In a robot's track, this shaft takes the drive from a 22-tooth gear of module 0.8, whose axis is 20 mm away, to the belt's sprocket, at 68 rpm and up to 3.6 N·m. Along its axis from the belt's middle, it runs in 6 x 13 x 5 ball bearings at −25.5 to −20.5 and 15 to 20 mm; the gears have a room from −20.5 to −14 mm, a 9 mm lip seal sits from −13.7 to −10.7 mm, and the sprocket, with a hexagon bore of 7.04 mm and 0.7 mm countersinks, reaches from −8 to 12.05 mm, where a spacer parts it from the outer bearing. Beyond the seal there is dirty water, the outer bearing has to slide off for repair, and ten shafts are needed a year.

A 20 mm centre distance to a 22-tooth gear fixes 28 teeth. They are cut on the shaft itself, 5.5 mm wide, so no key or press fit has to carry the torque in a 6.5 mm room.

Teeth and seal land both need to be hard, and the shaft gets wet, so it is of stainless 420: turned, hobbed, hardened, then ground on land and journals. The 9 mm land ends in a 20 degree cone, which leads the seal's lip on without cutting it.

The hexagon is 7 mm across flats and 19.85 mm long, as far as the sprocket's hub. It is the smallest section that carries torque, with about 16 × 3600 / (π × 7³) = 53 MPa. Its flats end in a shoulder inside the sprocket's countersink, which stops the sprocket inward.

The journal beside the gear is 0.004 mm over 6 mm and grips its bearing. The outer one has to let its bearing slide off. A bearing's bore may be anything from 5.992 to 6.000 mm, so on a journal of 6.000 mm it would sit up to 0.008 mm tight. This journal is drawn at 5.988 mm and ground to 5.985 to 5.990 mm, which leaves 0.002 to 0.015 mm of play. The inner ring may then creep on it, so it is fitted with grease.

The part in CadQuery (millimetres):

```python
"""Sprocket shaft."""

import math
import cadquery as cq

LEAD_IN = 0.3
MODULE = 0.8
BACKLASH = 0.08
HEXAGON_LEAD = 0.7
FLOAT = 0.05
SHAFT_SEAL = (9, 13, 3)
PLATE_X = (14, 28)
IDLER_W = 22
SPROCKET_W = 16
SPROCKET_HEXAGON = 7
SPROCKET_SHANK = 7.9
GEAR_TEETH, GEAR_W, GEAR_ROOM = (17, 22, 28), 5.5, 6.5  # cross shaft, idler gear, sprocket shaft
GEAR_X = -PLATE_X[0] - (GEAR_ROOM + GEAR_W) / 2
BEARING, BEARING_X, SHOULDER_D = (6, 13, 5), (-PLATE_X[0] - GEAR_ROOM, 15), 8  # 686; inner faces of the two
SEAL_CONE = 20
SPACER_L = PLATE_X[0] - IDLER_W / 2 - 2 * FLOAT
SPROCKET_STOP = -SPROCKET_W / 2 + HEXAGON_LEAD - (SPROCKET_SHANK - SPROCKET_HEXAGON) / 2 - FLOAT  # the flats end in a shoulder inside the sprocket's countersink
SPROCKET_END = BEARING_X[1] - SPACER_L - FLOAT  # hub and hexagon end together, on the spacer before the outer bearing
SIDES = (-1, 1)


def polar(radius, angle):
    return radius * math.cos(math.radians(angle)), radius * math.sin(math.radians(angle))


def flank(teeth, radius, play, module=MODULE):
    """Half the angle that an involute tooth takes at a radius, in degrees; play thins it."""
    pitch, pressure = module * teeth / 2, math.radians(20)
    here = math.acos(min(pitch * math.cos(pressure) / radius, 1))
    return math.degrees((math.pi * module / 2 - play) / (2 * pitch) + math.tan(pressure) - pressure - math.tan(here) + here)


def gear(teeth, z0, z1):
    """A spur gear, with a tooth on +x."""
    pitch = MODULE * teeth / 2
    root, base, tip = pitch - 1.25 * MODULE, pitch * math.cos(math.radians(20)), pitch + MODULE
    radii, step = (base, (base + tip) / 2, tip), 360 / teeth
    foot = flank(teeth, base, BACKLASH) + step / 24
    outline = cq.Workplane("XY", origin=(0, 0, z0)).moveTo(*polar(root, foot - step))
    for k in range(teeth):
        rise, fall = ([polar(r, k * step + way * flank(teeth, r, BACKLASH)) for r in radii] for way in SIDES)
        outline = (
            outline.lineTo(*polar(root, k * step - foot))
            .lineTo(*rise[0])
            .threePointArc(rise[1], rise[2])
            .threePointArc(polar(tip, k * step), fall[2])
            .threePointArc(fall[1], fall[0])
            .lineTo(*polar(root, k * step + foot))
        )
    return outline.close().extrude(z1 - z0)


stop, end = SPROCKET_STOP, SPROCKET_END

# Ground after hardening: k5 beside the gear, and f5 beyond a shoulder, so that the outer bearing slides off.
near_d, far_d = BEARING[0] + 0.004, BEARING[0] - 0.012
near_end, far_end = BEARING_X[0] - BEARING[2], BEARING_X[1] + BEARING[2]

# Hardened and ground for the lip seal, from the gear to where its cone begins.
seal_d = SHAFT_SEAL[0]
seal_end = round(stop - (seal_d - SPROCKET_SHANK) / 2 / math.tan(math.radians(SEAL_CONE)), 2)

# (diameter, z)
profile = [
    (0, near_end),
    (near_d - 2 * LEAD_IN, near_end),
    (near_d, near_end + LEAD_IN),
    (near_d, BEARING_X[0]),
    (SHOULDER_D, BEARING_X[0]),
    (SHOULDER_D, GEAR_X + GEAR_W),
    (seal_d, GEAR_X + GEAR_W),
    (seal_d, seal_end),
    (SPROCKET_SHANK, stop),
    (SPROCKET_SHANK, end - 0.5),
    (SPROCKET_SHANK - 1, end),
    (far_d, end),
    (far_d, far_end - LEAD_IN),
    (far_d - 2 * LEAD_IN, far_end),
    (0, far_end),
]
shaft = (
    cq.Workplane("XZ")
    .polyline([(d / 2, z) for d, z in profile])
    .close()
    .revolve(360, (0, 0, 0), (0, 1, 0))
    .union(gear(GEAR_TEETH[2], GEAR_X, GEAR_X + GEAR_W))
)

flats = (
    cq.Workplane("XY")
    .transformed(offset=(0, 0, stop), rotate=(0, 0, 30))
    .circle(SPROCKET_HEXAGON)
    .polygon(6, SPROCKET_HEXAGON / math.cos(math.radians(30)))
    .extrude(end - stop)
)

result = shaft.cut(flats)
```
